The free-turning ankle joint of an exoskeleton needs a cap over its screw and its edges, so that trousers and table legs don't catch. It goes on the outer face of a stirrup that swings with the foot. From the ankle axis on that face, x points to the floor, which lies at x = 111 mm. The stirrup is 6 mm thick and 62 mm wide, rounded to a 31 mm radius about the axis, and has 3.4 mm screw holes at x = 28 and 62. At x = 85 it bends inward, into the shoe's sole. An M10 button head, 17.5 mm across and 5.5 mm high, stands on the axis. With the leg at its shortest, the shank's cover ends 37 mm above the axis, and the foot swings 25° each way beneath it. The cap sees knocks but no working load; 20 a year.

The shank's cover sets the upper end. I make it round about the axis with a 36 mm radius, so the gap stays 1 mm whichever way the foot swings. That still overlaps the stirrup's edge by 5 mm.

Towards the floor the cover runs on into a broad tail that ends at x = 102, 9 mm above the ground. With a radius of 31 mm at the rim, this tail would be too narrow: below x = 75 the stirrup's edges would come out from under it, each by 3 mm at x = 85. I give it 38 mm, which at x = 85 reaches 31.7 mm to each side, against the stirrup's 31 mm. The edges come out only in the bend, where they curve inward behind the rim. The dome is 29 mm high with sides that lean inward, so an obstacle slides off it, and the screw head has ample room.

The wall is 2 mm on the upright sides and the crown, and up to 2.8 mm on the slants between. For this the room inside is not only drawn in but also lowered by a full 2 mm. On the tail's flat slope drawing in adds little: with the room lowered by only 0.6 mm, about 0.8 mm of wall would be left there, too thin for knocks. Now it is about 2.2 mm. Two solid columns, 8 mm thick, run from the dome down to the stirrup. Each has a 2.3 mm pilot hole, 10 mm deep, for a tapping screw from behind, so no screw shows outside.

Such a double-curved shell at 20 a year does not pay for a mould. I have it sintered in PA12, which is tough enough for knocks, then sanded and painted.

The model, in FreeCAD:

```python
"""Ankle cover."""

import FreeCAD as App
import Part
from FreeCAD import Vector
from math import hypot, sqrt

WALL = 2
BOSS_D = 8
PILOT_HOLE = 2.3
# Height, reach above the axis, half width, reach of the tail, radius of the tail; 38 at the rim covers the stirrup's edges down to its bend
ANKLE_POD = [(0, 36, 36, 102, 38), (11, 36, 35, 101, 30), (18, 34, 33, 92, 24), (23, 30, 29, 60, 18), (27, 23, 23, 33, 15), (29, 13, 15, 19, 12)]


def pair(pitch, x=0):
    return [(x - pitch / 2, 0), (x + pitch / 2, 0)]


def holes(z, spots, d, depth):
    """Cylinders that go up from the height z, one at each spot."""
    return [Part.makeCylinder(d / 2, depth, Vector(x, y, z)) for x, y in spots]


def even(rows, count):
    """Rows at even steps, on curves that pass through the given ones and never overshoot them."""
    steps = [hypot(b[0] - a[0], max(abs(v - u) for u, v in zip(a[1:3], b[1:3]))) for a, b in zip(rows, rows[1:])]
    rates = [[(v - u) / h for u, v in zip(a, b)] for a, b, h in zip(rows, rows[1:], steps)]
    slopes = [rates[0], *([2 * p * q / (p + q) if p * q > 0 else 0 for p, q in zip(a, b)] for a, b in zip(rates, rates[1:])), rates[-1]]
    out = []
    for i in range(count):
        s, k = i * sum(steps) / (count - 1), 0
        while k < len(steps) - 1 and s > steps[k]:
            s, k = s - steps[k], k + 1
        t, h = s / steps[k], steps[k]
        out.append([(1 + 2 * t) * (1 - t) ** 2 * a + t * (1 - t) ** 2 * h * p + t * t * (3 - 2 * t) * b + t * t * (t - 1) * h * q
                    for a, b, p, q in zip(rows[k], rows[k + 1], slopes[k], slopes[k + 1])])
    return out


def egg(nose, half, reach, tail, side_r=260):
    """The arcs of the cover's outline: round about the axis, with a tail along X."""
    a, b, ra, rb = half - nose, reach - tail, side_r - half, side_r - tail
    x = (ra ** 2 - rb ** 2 + b ** 2 - a ** 2) / (2 * (b - a))
    centre = Vector(x, -sqrt(ra ** 2 - (x - a) ** 2), 0)
    p, m, q = (centre + (Vector(c, 0, 0) - centre).normalize() * side_r for c in (b, (a + b) / 2, a))
    flip = lambda v: Vector(v.x, -v.y, 0)
    arcs = [(flip(p), Vector(reach, 0, 0), p), (p, m, q), (q, Vector(-nose, 0, 0), flip(q)), (flip(q), flip(m), flip(p))]
    return [Part.Arc(*arc) for arc in arcs]


def point_along(arcs, distance):
    """The point at a distance along a chain of arcs."""
    for arc in arcs:
        length = arc.length()
        if distance <= length:
            break
        distance -= length
    return arc.value(arc.parameterAtDistance(distance, arc.FirstParameter))


def pod(rows, wall=0):
    """A dome lofted through egg outlines; with wall, the room inside it."""
    z0, z1 = rows[0][0], rows[-1][0]
    sections = []
    for z, *outline in even(rows, 12):
        rise = (z - z0) / (z1 - z0)
        rim = egg(*(size - wall * (1 - 0.6 * rise ** 8) for size in outline))
        tip = rim[0].length() / 2
        around = sum(arc.length() for arc in rim)
        lift = Vector(0, 0, z - wall)  # lowered by the whole wall, which so keeps its thickness on the tail's flat slope
        points = [point_along(rim + rim[:1], tip + around * k / 28) + lift for k in range(28)]
        curve = Part.BSplineCurve()
        curve.interpolate(Points=points, PeriodicFlag=True, Parameters=[float(k) for k in range(29)])
        sections.append(Part.Wire([curve.toShape()]))
    return Part.makeLoft(sections, True, False, False, 8)


ANKLE_COVER_SCREWS = pair(34, 45)

room = pod(ANKLE_POD, WALL).cut(holes(-WALL - 1, ANKLE_COVER_SCREWS, BOSS_D, 40))
cover = pod(ANKLE_POD).cut(room)
cover = cover.cut(holes(0, ANKLE_COVER_SCREWS, PILOT_HOLE, 10))

result = cover
Part.show(result)
```
